You have the hub of a furnace's circulation fan: 350 mm across, 1720 rpm, in ammonia at up to 580 °C. It hangs on the lower end of a vertical shaft. Heights count from the hub's underside.

The shaft is Ø27.98 from 2 up to a shoulder at 45, and M20 below that. A nut with a 37 mm washer clamps the hub from beneath against the shoulder. The key is 8 wide and 25 long with round ends, and stands 3 mm out of the shaft. A 5 mm disc with a Ø60 hole is welded on from 36 to 41, and six 4 mm blades, cut for the same diameter, are welded on below it, from 0 to 36.

The motor gives 12 N m, and 28 at its peak. We need 60 hubs a year.

The hub has to weld to blades and disc and live in hot ammonia, so it is 316, turned from bar. At this number a casting pattern wouldn't pay.

Outside it is a plain Ø60 cylinder, 45 mm long: blades and disc need no step, and the length fills the space from shoulder to nut, so the nut clamps the hub and not the shaft's end.

The bore is 28, only 0.02 over the shaft, which keeps the wheel central. An 8 mm keyway is broached right through, 3.3 mm deep, leaving 0.3 over the key so that the key can't push the hub off centre. Behind it 12.7 mm of wall remain.

At 28 N m the key's side takes 28 / 0.014 = 2000 N. On its 17 mm of straight flank, 3 mm high, that is 39 MPa. The finished wheel is balanced after welding, since welding pulls it out of true. Welding can also close the bore by more than its 0.02 of play, so the hub is welded with its bore 0.5 under size; bore and keyway are brought to size after that, and before the balancing.

The part in OpenSCAD (millimetres):

```openscad
// Fan hub.

$fn = 192;

MOTOR_SHAFT = 28;
KEY_W = 8;
KEY_HUB = 3.3;
HUB_D = 60;
HUB_H = 45;
eps = 0.01;

module keyed_bore() {
    circle(d = MOTOR_SHAFT);
    translate([-KEY_W / 2, 0])
        square([KEY_W, MOTOR_SHAFT / 2 + KEY_HUB]);
}

// hub
difference() {
    cylinder(d = HUB_D, h = HUB_H);
    translate([0, 0, -eps])
        linear_extrude(HUB_H + 2 * eps)
            keyed_bore();
}
```
